A red jewel marks the forehead of a toy robot, just above its visor.

- Seat: a flat, upright land on the white face. Datum: the hole in it; x to the side, y up.
- Land: a shield with its point at y = -4.6, half width 7.2 mm at y = -0.4 and 6.2 mm at its top, y = 2.75.
- Hole: 1.9 mm across, 1.4 mm deep.
- White must show all round the jewel.
- It carries no load, but must stay on through an 850 mm drop and a child's picking.
- Needed: 200,000 a year.

With no load to carry, the jewel only has to look crisp and stay put. It is moulded in red ABS, so the colour goes right through.

Its outline repeats the shield at a smaller size: 11.2 mm wide and 5.3 mm high. That leaves about 0.65 mm of white above it and more at the point. It stands 1.1 mm proud, and its sides slope by 15°, which gives a cut-stone look and little to pick at.

A 1.8 mm peg, 1.2 mm long, goes into the hole with cement and leaves 0.2 mm at the bottom for the surplus. One round peg does not set the angle, so the assembler squares the jewel to the land before the cement grips. The mould parts on the flat seat.

CAD program (build123d, mm):

```python
"""Brow gem. The brief's datum, the hole in the land, lies at (0, 248.2) here; the land is at z = 26, and z points out of the face."""

import math
from build123d import *

DRAFT = 1.5
BROW_FACE = 26
GEM_PEG = (0, 248.2)
GEM = [(0, 245), (5.6, 248.3), (4.8, 250.3), (0, 250.3)]


def slope(degrees):
    return math.tan(math.radians(degrees))


def both(half):
    """A whole outline from its right half."""
    return [(x, y) for x, y in half if x] + [p for p in half[-1:] if not p[0] and p[1] != half[-2][1]] + [(-x, y) for x, y in half[::-1] if x] + [p for p in half[:1] if not p[0] and p[1] != half[1][1]]


def rounded(points, blend, closed=True):
    """A wire through the points, each corner eased over blend to either side."""
    edges, eased = [], []
    for k, p in enumerate(points):
        ease = blend if closed or 0 < k < len(points) - 1 else 0
        eased.append([p + (q - p) * min(ease / (q - p).length, 0.42) for q in (points[k - 1], points[(k + 1) % len(points)])])
    for k, (a, b) in enumerate(eased):
        if (a - b).length > 1e-6:
            edges.append(Edge.make_bezier(a, points[k], b))
        edges.append(Edge.make_line(b, eased[(k + 1) % len(points)][0]))
    return Wire(edges)


def outward(points, k):
    """How corner k of an anticlockwise outline moves when its sides move out by 1."""
    a, b = (points[k] - points[k - 1]).normalized(), (points[(k + 1) % len(points)] - points[k]).normalized()
    return Vector(a.Y + b.Y, -a.X - b.X) / (1 + a.dot(b))


def prism(outline, z0, z1, draft=DRAFT, inset=0, blend=0):
    """An outline at z0, drawn to z1 and narrowing on the way by draft."""
    points = [Vector(p) for p in outline]
    if sum(p.cross(q).Z for p, q in zip(points, points[1:] + points[:1])) < 0:
        points.reverse()
    levels = (z0, inset), (z1, inset + abs(z1 - z0) * slope(draft))
    return Solid.make_loft([rounded([p - outward(points, k) * shrink + Vector(0, 0, z) for k, p in enumerate(points)], blend) for z, shrink in levels], ruled=True)


def post(at, d, z0, z1, draft=0):
    """A round post or hole, d across at z0, widening by draft toward z1."""
    seat, high = Plane((at[0], at[1], z0), x_dir=(0.6, 0.8, 0), z_dir=(0, 0, z1 - z0)), abs(z1 - z0)
    return Solid.make_cone(d / 2, d / 2 + high * slope(draft), high, seat) if draft else Solid.make_cylinder(d / 2, high, seat)


with BuildPart() as gem:
    add(prism(both(GEM), BROW_FACE, BROW_FACE + 1.1, 15))
    add(post(GEM_PEG, 1.8, BROW_FACE - 1.2, BROW_FACE))

result = gem.part
```
